A robot vacuum sweeps dirt out of corners with three bristle bunches, 2.2 mm thick, whose tips travel 82 mm from a vertical shaft; this part carries them at 180 rpm and up to 0.1 N m, and the owner pulls it off by hand to remove hair. From the floor up, the shaft's split 4 mm square end spans 8 to 14.9 mm, with a bead 0.3 mm proud and 2.2 mm wide on two opposite flats at 9.1 mm. Above it, a 14 mm felt washer reaches down to 15 mm inside a recess 92 mm wide. Yearly need: 200,000.

The hub must snap on, drive without slipping and hold the bristles low. It is moulded in acetal, which is tough and takes repeated pulling. A 4.12 mm square socket fits the shaft, and two dimples take its beads, so the hub holds by itself and comes off with a pull.

Three arms at 120° balance the brush. They slope down at 19°, which brings the bristle roots to about 4.7 mm above the floor, so the bristles meet it at a flat angle. If one bunch jams at its tip, it pulls with 0.1 / 0.082 = 1.2 N. The arms are swept, so the root of one lies 80 mm from the line of this pull. That makes 96 N mm, or 6 MPa in a section of 5 × 3.8 mm.

The 26 mm body is a cup round a central tube, which avoids a thick lump. The bristle holes are 2.1 mm wide and 5 mm deep. They slant in a direction that the mould does not open, so they are drilled in a jig.

The socket's dimples need a core of their own. A core from above would have to strip out past 0.24 mm on each side, 12% of the socket's width, and acetal allows about 5%. So a slot of 4.6 × 2.6 mm opens the socket's floor up to the dimples, and a core from below shapes them. It fills the slot, and the core from above straddles it with a forked end. The hub holds as well with the slot, because a pull bears on the dimples' upper ends, which stay closed.

The part in OpenSCAD (millimetres):

```openscad
// Side brush hub.

$fn = 144;
eps = 0.01;

SIDE_HUB_D = 26;
Z_DISH = 16;
Z_HUB_WAIST = 9;
TUFT_ROOT = [20, 16.4];
TUFT_TIP = [82, 0];
TUFT_SLOPE = 9;
TUFT_D = 2.2;
TUFT_DEPTH = 5;
SIDE_SQUARE = 4;

r = SIDE_HUB_D / 2;
way = bearing(TUFT_ROOT, TUFT_TIP);

function polar(r, angle, about = [0, 0]) = about + r * [cos(angle), sin(angle)];

function bearing(a, b) = atan2(b[1] - a[1], b[0] - a[0]);

// The centre of the circle through three points.
function centre(a, b, c) =
    let (u = b - a, v = c - a, d = 2 * (u[0] * v[1] - u[1] * v[0]))
    a + [v[1] * (u * u) - u[1] * (v * v), u[0] * (v * v) - v[0] * (u * u)] / d;

// The points of an arc from a through b to c.
function arc(a, b, c, n = 48) =
    let (
        m = centre(a, b, c),
        u = b - a,
        v = c - a,
        start = bearing(m, a),
        turn = (bearing(m, c) - start + 720) % 360,
        sweep = u[0] * v[1] - u[1] * v[0] > 0 ? turn : turn - 360
    )
    [for (i = [0 : n]) polar(norm(a - m), start + sweep * i / n, m)];

// A box centred in x and y, from z0 to z1.
module box(width, depth, z0, z1) {
    translate([-width / 2, -depth / 2, z0])
        cube([width, depth, z1 - z0]);
}

// The cone in which the side brush's arms lie, from low to high about their middle.
module arm_slab(low, high) {
    waist = r + 0.5;
    far = 60;
    fall = (far - waist) * tan(19);
    rotate_extrude()
        polygon([
            [0, Z_HUB_WAIST + low],
            [waist, Z_HUB_WAIST + low],
            [far, Z_HUB_WAIST + low - fall],
            [far, Z_HUB_WAIST + high - fall],
            [waist, Z_HUB_WAIST + high],
            [0, Z_HUB_WAIST + high]
        ]);
}

// A tuft starts at the end of its arm and runs along +x, with z up.
module tuft_place(k) {
    rotate([0, 0, 120 * k])
        translate([TUFT_ROOT[0], TUFT_ROOT[1], Z_HUB_WAIST - (norm(TUFT_ROOT) - r - 0.5) * tan(19)])
            rotate([0, 0, way])
                children();
}

module tuft_root(d, depth, out = 0) {
    rotate([0, TUFT_SLOPE, 0])
        rotate([0, 90, 0])
            translate([0, 0, -depth])
                cylinder(d = d, h = depth + out, $fn = 64);
}

// The two beads on the side brush's shaft, or with ease the dimples that they snap into.
module shaft_beads(width, ease = 0) {
    flat = SIDE_SQUARE / 2;
    crest = SIDE_SQUARE / 2 + 0.3;
    rotate([90, 0, 0])
        linear_extrude(width, center = true)
            polygon([
                [flat, 8.2 - ease], [crest, 8.9 - ease], [crest, 9.4 + ease], [flat, 9.8 + ease],
                [-flat, 9.8 + ease], [-crest, 9.4 + ease], [-crest, 8.9 - ease], [-flat, 8.2 - ease]
            ]);
}

module arm() {
    ends = [for (s = [1, -1]) polar(2.3, way + s * 90, TUFT_ROOT)];
    polygon(concat(
        arc([-8, 5.5], [2, 17.6], ends[0]),
        arc(ends[1], [4.5, 13.2], [-3.5, 5])
    ));
}

// The bowl, with a rounded edge around its floor.
module bowl() {
    round_r = 8;
    slope = atan2(Z_HUB_WAIST - 5.5, 5);
    middle = [r - 5 - round_r * tan(slope / 2), 5.5 + round_r];
    rotate_extrude()
        polygon(concat(
            [[0, 5.5]],
            [for (i = [0 : 16]) polar(round_r, -90 + slope * i / 16, middle)],
            [[r, Z_HUB_WAIST], [r - 0.1, Z_DISH - 1.5], [0, Z_DISH - 1.5]]
        ));
}

// The hub with its three arms, before the tufts' holes are drilled.
module side_brush_star() {
    difference() {
        union() {
            difference() {
                union() {
                    bowl();
                    intersection() {
                        linear_extrude(Z_DISH)
                            for (k = [0 : 2])
                                rotate(120 * k)
                                    arm();
                        arm_slab(-1.9, 1.9);
                    }
                }
                rotate_extrude()
                    polygon([
                        [4, 7.3],
                        [r - 5.6, 7.3],
                        [r - 1.9, Z_HUB_WAIST + 1],
                        [r - 1.8, Z_DISH],
                        [3.85, Z_DISH]
                    ]);
            }
            translate([0, 0, Z_DISH - 1.5 - eps])
                cylinder(d = 7.6, h = 0.4 + eps);
        }
        box(SIDE_SQUARE + 0.12, SIDE_SQUARE + 0.12, 7.6, Z_DISH);
        shaft_beads(2.6, 0.04);
        // a slot through the floor, for the core that shapes the dimples from below
        box(SIDE_SQUARE + 0.6, 2.6, 5, 9);
    }
}

module side_brush_hub() {
    difference() {
        side_brush_star();
        for (k = [0 : 2])
            tuft_place(k)
                tuft_root(TUFT_D - 0.1, TUFT_DEPTH, 1);
    }
}

side_brush_hub();
```
